Inside the bed of a robot track, this ledge carries the left part of a line of gear racks, each 29 x 29 mm in section. Measure from the rear beam's inner face, the cross members' top and the bed's middle. The racks' backs stand 35 mm from the beam and their undersides 20 mm up. They run from -1,630 mm past the middle, where another ledge takes over. Cross members lie at -875 and 0 mm. M8 screws and 8 mm dowels stand 44 mm from the beam. The tips of the pinion's teeth come to 58 mm from the beam and dip 0.5 mm below the racks. The pinion pushes with up to 11 kN along the racks, 4.2 kN towards the beam and 3.9 kN up or down. Sixty a year are made, on a mill that takes 2,440 mm.

The pinion presses the racks towards the beam, so a solid shoulder belongs behind them. I weld a 55 x 30 mm bar of S235 to the beam and cross members, then mill a step into it: a seat 20 mm wide and 20 mm high, and a shoulder that rises 10 mm above it. One cut makes the line straight whatever the welding did.

The bar ends 55 mm from the beam, so the teeth overhang it and the pinion passes with 3 mm to spare. It is 1,650 mm long, 20 mm more than the racks need, and fits the mill in one hold.

Thirteen M8 threads hold the racks by friction. The shortest rack has four screws, at about 27 kN each: even with the pinion lifting, (4 x 27 - 3.9) x 0.15 = 15.6 kN against 11 kN. Five dowel holes, 12 mm deep, are reamed through the racks' own holes once these are screwed down.

The part in CadQuery (millimetres):

```python
"""Left rack seat. x counts from the bed's middle and z from the cross members' top; y counts towards the beam from the bar's own middle, 27.5 from the beam's inner face."""

import cadquery as cq

RAIL_Y = 340
BEAM_W = 100
INNER_Y = RAIL_Y - BEAM_W / 2
RACK_L = 1000
SHORT_RACK_L = 500
RACKS = 3
RACK_X = 370
RACK_BACK = 255
RACK_SCREW_PITCH = 125
RACK_SCREW_IN = 9
RACK_DOWEL_IN = 35
RACK_DOWEL_GRIP = 12
LEDGE_OVER, LEDGE_W, LEDGE_T, LEDGE_BAR = 20, 55, 20, 30  # the teeth overhang the ledge, which the pinion must clear
LEAD_IN = 0.5
PRESS = 0.03


def row(count, pitch, middle=0):
    return [middle + (k - (count - 1) / 2) * pitch for k in range(count)]


def pair(pitch, middle=0):
    return row(2, pitch, middle)


RACK_RUN = [*[(x, RACK_L) for x in row(RACKS, RACK_L, RACK_X)], (RACK_X - (RACKS * RACK_L + SHORT_RACK_L) / 2, SHORT_RACK_L)]  # middle and length


def within(span, places):
    return [x for x in places if span[0] < x < span[1]]


def rack_screw_x(middle, length):
    return row(length // RACK_SCREW_PITCH, RACK_SCREW_PITCH, middle)


def rack_dowel_x(middle, length):
    return pair(length - 2 * RACK_DOWEL_IN, middle)


LEFT_LEDGE = (RACK_X - RACKS * RACK_L / 2 - SHORT_RACK_L - LEDGE_OVER, 0)
LEDGE_Y = INNER_Y - LEDGE_W / 2
LEDGE_SHOULDER = RACK_BACK - LEDGE_Y
LEDGE_LINE = LEDGE_SHOULDER - RACK_SCREW_IN

span = LEFT_LEDGE
screws = [(x, LEDGE_LINE) for rack in RACK_RUN for x in within(span, rack_screw_x(*rack))]
dowels = [(x, LEDGE_LINE) for rack in RACK_RUN for x in within(span, rack_dowel_x(*rack))]
dowel_d = 8 - PRESS

seat = cq.Workplane("XY", origin=(0, 0, LEDGE_T))

result = (
    cq.Workplane("YZ", origin=(span[0], 0, 0))
    .polyline([
        (-LEDGE_W / 2, 0),
        (LEDGE_W / 2, 0),
        (LEDGE_W / 2, LEDGE_BAR),
        (LEDGE_SHOULDER, LEDGE_BAR),  # the racks' backs lie against the shoulder
        (LEDGE_SHOULDER, LEDGE_T),
        (-LEDGE_W / 2, LEDGE_T),
    ])
    .close()
    .extrude(span[1] - span[0])
    .copyWorkplane(seat)
    .pushPoints(screws)
    .hole(8)
    .copyWorkplane(seat)
    .pushPoints(dowels)
    .cskHole(dowel_d, dowel_d + 2 * LEAD_IN, 90, depth=RACK_DOWEL_GRIP)
)
```
